A robot's wrist motors sit on sliding steel plates, 5 mm thick, and each plate must be pushed along to tighten its toothed belt, then held there. Design the fixed abutment that does the pushing. It shares the plate's seat, a milled aluminium floor 8 mm thick that can be tapped. Beyond the plate's end the seat continues for 41 mm and narrows from about 50 to 34 mm. The plate slides 4 mm in all, and the belt runs 17.5 mm above the floor. The belt pulls the plate back with up to about 270 N. Adjustment is by hand tools with the side cover off; 600 are needed a year.

A small block with a jack screw gives fine adjustment and holds its setting with a locknut. It is milled from 6061 bar, 12 by 30 by 10 mm, which leaves at least 6 mm on each side in the seat.

The M4 jack thread runs lengthwise through the 12 mm, three diameters of engagement for 270 N in aluminium. Its axis is 4.2 mm above the floor, so the screw's end bears on the edge of the 5 mm plate and 2.2 mm of metal remains under the thread. Two M4 screws hold the block down, 10 mm to either side of the jack, so the push passes between them and doesn't twist the block. Their heads stand on the 10 mm top and end at 14 mm, 3.5 mm below the belt.

The part in build123d (millimetres):

```python
"""Tension block."""

import math
from collections import namedtuple
from build123d import *

PITCH = {3: 0.5, 4: 0.7, 5: 0.8, 6: 1, 8: 1.25, 10: 1.5, 12: 1.75, 14: 2, 16: 2}
CLEAR = {3: 3.4, 4: 4.5, 5: 5.5, 6: 6.6, 8: 9, 10: 11, 12: 13.5, 16: 18}
COUNTERBORE = {4: 8, 5: 9.5, 6: 11, 8: 15, 10: 18, 16: 34}
Holes = namedtuple("Holes", "places d depth kind through sunk pitch point", defaults=("plain", True, None, None, 140))


def up(z, x=0, y=0):
    return Plane((x, y, z), (1, 0, 0), (0, 0, 1))


def left(x, y=0, z=0):
    return Plane((x, y, z), (0, 1, 0), (-1, 0, 0))


def spots(plane, *points):
    return [Plane(plane.from_local_coords(p), plane.x_dir, plane.z_dir) for p in points]


def tapped(places, d, depth, through=False, pitch=None):
    return Holes(places, d, depth, "tap", through, None, pitch or PITCH[d])


def clearance(places, d, depth, sunk=0):
    return Holes(places, CLEAR[d], depth, sunk=(COUNTERBORE[d], sunk) if sunk else None)


def drill_depth(holes):
    """How deep the full diameter of the drill goes under a blind thread or dowel seat."""
    return holes.depth + (3 * holes.pitch if holes.kind == "tap" else 1.5)


def core_size(holes):
    return {"tap": round((holes.d - (holes.pitch or 0)) * 10 + 0.01) / 10, "ream": holes.d - 0.2, "plain": holes.d}[holes.kind]


def outline(points):
    """A flat face through (x, y, corner radius) points."""
    with BuildSketch() as sketch:
        Polygon(*(p[:2] for p in points), align=None)
        for x, y, *radius in points:
            if radius and radius[0]:
                fillet(sketch.vertices().sort_by_distance((x, y, 0))[0], radius[0])
    face = sketch.face()
    return face if face.normal_at().Z > 0 else -face


def oblong(x0, x1, y0, y1, r=0):
    return outline([(x0, y0, r), (x1, y0, r), (x1, y1, r), (x0, y1, r)])


def spun(points, plane=Plane.XY):
    """A body of revolution about the plane's z, through (radius, height, corner radius) points."""
    with BuildPart() as part:
        revolve(Plane(plane.origin, plane.x_dir, -plane.y_dir) * outline(points), Axis(plane.origin, plane.z_dir))
    return part.part


def cut(*solids):
    add(list(solids), mode=Mode.SUBTRACT)


def drill(*patterns):
    """Sinks patterns of holes into the part that is being built."""
    for holes in patterns:
        r, core = holes.d / 2, core_size(holes) / 2
        mouth = [(0, 0), (holes.sunk[0] / 2, 0), (holes.sunk[0] / 2, -holes.sunk[1]), (r, -holes.sunk[1])] if holes.sunk else [(0, 0), (r, 0)]
        deep = drill_depth(holes)
        end = [(0, -holes.depth)] if holes.through else [(core, -holes.depth), (core, -deep), (0, -deep - core / math.tan(math.radians(holes.point / 2)))]
        tool = spun([*mouth, (r, -holes.depth), *end])
        cut(*(place * tool for place in holes.places))


BLOCK_SIZE = (12, 30, 10)
JACK_H = 4.2
BLOCK = oblong(-BLOCK_SIZE[0] / 2, BLOCK_SIZE[0] / 2, -BLOCK_SIZE[1] / 2, BLOCK_SIZE[1] / 2)
BLOCK_HOLES = clearance(spots(up(BLOCK_SIZE[2]), (0, -10), (0, 10)), 4, BLOCK_SIZE[2])
JACK_TAP = tapped([left(-BLOCK_SIZE[0] / 2, 0, JACK_H)], 4, BLOCK_SIZE[0], through=True)

with BuildPart() as part:
    extrude(BLOCK, BLOCK_SIZE[2])
    drill(BLOCK_HOLES, JACK_TAP)

result = part.part
```
